A small electromagnet lifts steel nuts for a hobby robot. Its winding needs a former that slides into the steel pot and insulates the wire from the iron. The yearly need is one.

- Pot: bore 21 mm, 15 mm deep.
- Core: 9 mm across, standing on the pot's floor. Its head at the mouth is 12 mm across and 1.5 mm thick.
- Winding: 700 turns of 0.2 mm copper wire, 0.23 mm over the enamel.
- Both wire ends leave through a 2 mm hole in the pot's floor, 8 mm from the axis.
- The coil takes 0.32 A at 6 V, about 1.9 W, and only while the robot carries something.
- The coil is wound by hand on this part before it goes into the pot.

Room for copper decides every size. Between the pot's floor and the core's head there are 13.5 mm, so the bobbin is 13.2 mm long. Its cheeks are 20.6 mm across, 0.4 mm under the pot's bore. The bore of 9.2 mm slides over the core.

The barrel is 12 mm across, which leaves a 1.4 mm wall, and the cheeks are 1.5 mm thick. That gives a winding space of 4.3 × 10.2 = 44 mm². At 0.23 mm over the enamel, 700 turns laid square need 37 mm², so they fit if wound in neat layers.

One cheek has a 2 mm hole, 8 mm from the axis. It lines up with the hole in the pot's floor and leads out the end where the winding starts. Alone, it would miss the other end: at 44 turns to a layer, 700 turns make 16 layers, 3.7 mm deep, so the coil finishes 9.7 mm from the axis and buries the hole, which reaches only to 9 mm. The 0.2 mm gap between cheek and pot is too narrow for the 0.23 mm wire. So this cheek has a slot 1 mm wide, cut through from the hole out to the rim, for the outer end. The coil leaves 0.6 mm of the slot open at the rim; the wire drops in there and runs inward, within the cheek's thickness, to the hole in the pot's floor.

The part is round and only one is needed, so it is turned from acetal rod, the lead hole is drilled and the slot is milled from the cheek's outer face. Acetal insulates and cuts cleanly in thin walls. The 1.9 W is on for short spells only; the temperature is to be tested.

The part in CadQuery (millimetres):

```python
"""Magnet bobbin."""

import cadquery as cq

BOBBIN_D, BOBBIN_BARREL, BOBBIN_BORE, BOBBIN_L, BOBBIN_CHEEK = 20.6, 12, 9.2, 13.2, 1.5
MAGNET_LEAD_R, MAGNET_LEAD_HOLE, MAGNET_LEAD_SLOT = 8, 2, 1

bobbin = (
    cq.Workplane("XY")
    .circle(BOBBIN_D / 2)
    .extrude(BOBBIN_CHEEK)
    .faces(">Z")
    .workplane()
    .circle(BOBBIN_BARREL / 2)
    .extrude(BOBBIN_L - 2 * BOBBIN_CHEEK)
    .faces(">Z")
    .workplane()
    .circle(BOBBIN_D / 2)
    .extrude(BOBBIN_CHEEK)
    .faces(">Z")
    .workplane()
    .hole(BOBBIN_BORE)
)

lead_hole = (
    cq.Workplane("XY", origin=(MAGNET_LEAD_R, 0, 0))
    .circle(MAGNET_LEAD_HOLE / 2)
    .extrude(BOBBIN_CHEEK)
)
# The slot runs out through the rim, for the winding's outer end
lead_slot = cq.Workplane("XY", origin=(MAGNET_LEAD_R, 0, 0)).box(
    BOBBIN_D / 2, MAGNET_LEAD_SLOT, BOBBIN_CHEEK, centered=(False, True, False)
)

result = bobbin.cut(lead_hole).cut(lead_slot)
```
